At the slow end of a miniature gearbox, this rotor drives a rack and turns a position sensor. Datum: the front face of its bearing bridge; distances rearward along the axis, in mm.
- Bearings: a bore of 3.28 from 0 to 1.4, and one of 8.45 from 1.4 to 6.0, open toward the rack as far as 4.6. The rotor goes in from behind.
- Rack: module 0.5, 25°, from 1.1 to 4.5. Its teeth and gaps are equally wide 3.6 from the axis. It must travel 8 in 131° of turn.
- Driving pinion: 9 teeth, module 0.4, 25°, shift +0.3, from 6.1 to 9.3, axis 7.76 away. This rotor turns 3.33 times slower.
- Sensor spindle: 1.2 across, 0.9 over its flat, tip at 7.1, entering from behind. It must not carry the rotor.
- Free radius behind the bearings 6.8; next gear at 9.2.
- Torque 85 mN m at a hard press, 160 stalled.
- Greased; 100,000 a year.

Travel sets the rack's pinion: 8 mm in 131° is a pitch radius of 3.5 mm, or 14 teeth of module 0.5. The wheel needs 30 teeth. Moulding both as one piece leaves no joint to slip under 160 mN m.

The pinion is 8.15 mm over its tips. The rear journal, 8.3 mm, is a little larger, so the pinion passes through the rear bore. The front journal is 3.2 mm. With a bearing on each side of the pinion, the spindle doesn't have to carry the rotor.

The wheel is 3 mm wide. At a hard press its teeth carry 85 / 6 = 14 N, about 30 MPa at the roots, and nearly twice that when stalled. Hence PA6-GF30.

A funnel leads the spindle into a D-shaped hole that grips it for less than 1 mm, enough to turn it without bending it.

A blind core from the front and three pockets in the wheel thin the thick sections, which would otherwise sink. The gate's dimple lies on a spoke between pockets.

CAD program (CadQuery, mm):

```python
"""Output gear. Front journal, drive pinion, main journal and last wheel, along z from the gear's front end.

Both journals run in the gear cover. The front face of its bridge, the datum, is at z = -0.1;
in OUTPUT_X, DRIVE_PINION_X and SPINDLE it is at x = -14.
"""

import math
import cadquery as cq

LAST_WHEEL = (0.4, 30, -0.3, 25)
DRIVE_PINION = (0.5, 14, 0.3, 25)
TOPPING = 0.15  # modules off the tips of the pinions; their mates' gaps are that much shallower
BACKLASH = 0.2  # modules, half of it off each tooth
SLIP = 0.02  # on the diameter of seats that may as well be snug
GATE_WELL = (1.8, 0.4)  # diameter, depth; it keeps a gate's stub under the face
GATE_R = 3  # from a gear's axis to its gate
OUTPUT_X = (-13.9, -7.9, -4.9)
DRIVE_PINION_X = (-12.5, -9.3)  # it is one piece with the output wheel
JOURNAL_D = 3.2  # before the drive pinion
MAIN_JOURNAL_D = 8.3  # between drive pinion and wheel
CORE_D = 1.4  # blind, from the output gear's front end
WHEEL_POCKET = (2.2, 22, 1.2)  # three are cored out of the output wheel: wide, degrees between the ends' centres, deep
SPINDLE = (1.2, 0.9, -6.9)  # diameter, across its flat, x of its tip


def point(r, a):
    """The point at radius r and angle a, in radians."""
    return (r * math.cos(a), r * math.sin(a))


def teeth(module, count, shift, pressure_angle):
    """The outline of an involute spur gear, with a tooth on +x. Each gap ends in one round, tangent to both flanks."""
    angle = math.radians(pressure_angle)
    pitch = module * count / 2
    base = pitch * math.cos(angle)
    tip = pitch + module * (1 + shift - (TOPPING if shift > 0 else 0))
    foot = pitch - module * (0.9 - shift - (TOPPING if shift < 0 else 0))
    start = max(base, foot)
    involute = lambda a: math.tan(a) - a
    lean = lambda r: math.acos(min(base / r, 1))
    thick = (math.pi / 2 + 2 * shift * math.tan(angle) - BACKLASH / 2) / count + involute(angle)
    flank = lambda r: thick - involute(lean(r))
    step = 2 * math.pi / count
    radii = [start + (tip - start) * share for share in (0, 0.1, 0.3, 0.6, 1)]
    half_gap = step / 2 - flank(foot)
    bend = math.pi / 2 - half_gap - lean(foot)  # between the round's chord and the flank
    bottom = foot * (math.cos(half_gap) - math.sin(half_gap) * math.tan(bend / 2))

    outline = cq.Workplane("XY").moveTo(*point(foot, -flank(foot)))
    for k in range(count):
        turn = k * step
        if start > foot:
            outline = outline.lineTo(*point(start, turn - flank(start)))
        outline = (
            outline.spline([point(r, turn - flank(r)) for r in radii[1:]], includeCurrent=True)
            .lineTo(*point(tip, turn + flank(tip)))
            .spline([point(r, turn + flank(r)) for r in reversed(radii[:-1])], includeCurrent=True)
        )
        if start > foot:
            outline = outline.lineTo(*point(foot, turn + flank(foot)))
        outline = outline.threePointArc(
            point(bottom, turn + step / 2), point(foot, turn + step - flank(foot))
        )
    return outline.close()


def gate_well():
    """A dimple down from z = 0, in whose floor a point gate lies."""
    d, depth = GATE_WELL
    return cq.Workplane(obj=cq.Solid.makeCone(d / 2 - 0.1, d / 2, depth, cq.Vector(0, 0, -depth)))


def spindle_flat(z, more=0.0):
    """The outline, at height z, of the potentiometer's spindle where it has its flat."""
    r = (SPINDLE[0] + more) / 2
    flat = SPINDLE[1] - (SPINDLE[0] - more) / 2
    y = math.sqrt(r**2 - flat**2)
    return (
        cq.Workplane("XY", origin=(0, 0, z))
        .moveTo(flat, -y)
        .lineTo(flat, y)
        .threePointArc((-r, 0), (flat, -y))
        .close()
    )


shoulder, collar, middle, rear = (x - OUTPUT_X[0] for x in (*DRIVE_PINION_X, *OUTPUT_X[1:]))

wide, span, deep = WHEEL_POCKET
inner, outer = GATE_R - wide / 2, GATE_R + wide / 2
first, mid, last = (math.radians(a) for a in (60 - span / 2, 60, 60 + span / 2))
pocket = (
    cq.Workplane("XY", origin=(0, 0, rear))
    .moveTo(*point(outer, first))
    .threePointArc(point(outer, mid), point(outer, last))
    .tangentArcPoint(point(inner, last), relative=False)
    .threePointArc(point(inner, mid), point(inner, first))
    .tangentArcPoint(point(outer, first), relative=False)
    .close()
    .extrude(-deep)
)

gear = (
    cq.Workplane("XY")
    .circle(JOURNAL_D / 2)
    .extrude(shoulder)
    .faces("<Z")
    .edges()
    .chamfer(0.1)
    .union(teeth(*DRIVE_PINION).extrude(collar - shoulder).translate((0, 0, shoulder)))
    .union(cq.Workplane("XY", origin=(0, 0, collar)).circle(MAIN_JOURNAL_D / 2).extrude(middle - collar))
    .union(teeth(*LAST_WHEEL).extrude(rear - middle).translate((0, 0, middle)))
)

# Pockets leave three spokes, and the gate's well lies on one
for turn in (0, 120, 240):
    gear = gear.cut(pocket.rotate((0, 0, 0), (0, 0, 1), turn))
gear = gear.cut(gate_well().translate((GATE_R, 0, rear)))

# A funnel leads the spindle in and leaves a short grip, which turns it without bending it
grip = spindle_flat(rear, SLIP).extrude(SPINDLE[2] - 0.4 - OUTPUT_X[2])
funnel = cq.Solid.makeLoft(
    [
        spindle_flat(rear, 0.4).val(),
        spindle_flat(rear - 1.1, 0.4 - 2 * 1.1 * math.tan(math.radians(10))).val(),
    ],
    True,
)
core = cq.Workplane("XY").circle(CORE_D / 2).extrude(rear - 3.4)
gear = gear.cut(grip).cut(cq.Workplane(obj=funnel)).cut(core)

result = gear
```
